A torsion spring balances the arm of a hand shear. We need the piece on the arm that the spring's short leg pushes against, and that keeps the leg from slipping off backwards.

The arm's back is a flat steel face with an M10 tapped hole, 19 mm deep, 42.5 mm left of the pivot axis and 45 mm above it. The spring wire is 7.94 mm thick and runs upright, its centre line 29 mm left of the axis and 4.5 mm off the arm's face. The coil round the pivot has an outside radius of 33 mm.

The spring's torque reaches 38 N m, which is about 840 N on this piece. The leg slides a little as the arm swings through 35 degrees. The piece must come off for spring changes. Annual quantity is 1,000.

The wire's position sets the neck. From the piece's centre to the wire's centre is 13.5 mm; less half the wire, that leaves a radius of 9.5 mm, so the neck is 19 mm in diameter. It is 9 mm long, which gives the wire about 0.5 mm of freedom on each side.

A head 31.75 mm in diameter and 7 mm thick overhangs the neck by 6.4 mm, enough to trap the 7.9 mm wire. It stays 13 mm clear of the coil. The head keeps the size of the bar, so only the neck needs turning down.

An 11 mm hole runs through for an M10 cap screw into the arm. With the stop screw out and the arm swung up until the spring is slack, removing that one screw frees the spring. The screw's clamping carries the 840 N by friction. C45, blackened, resists the sliding wire better than mild steel. A 0.5 mm chamfer breaks the outer edge.

The model, in OpenSCAD:

```openscad
// Spring pin.

$fn = 96;

CLEAR_M10 = 11;
PIN_D = 19;
PIN_HEAD_D = 31.75;
PIN_NECK = 9;
PIN_HEAD = 7;
CHAMFER = 0.5;

module pin() {
    top = PIN_NECK + PIN_HEAD;
    rotate_extrude()
        polygon([
            [CLEAR_M10 / 2, 0],
            [PIN_D / 2, 0],
            [PIN_D / 2, PIN_NECK],
            [PIN_HEAD_D / 2, PIN_NECK],
            [PIN_HEAD_D / 2, top - CHAMFER],
            [PIN_HEAD_D / 2 - CHAMFER, top],
            [CLEAR_M10 / 2, top]
        ]);
}

pin();
```
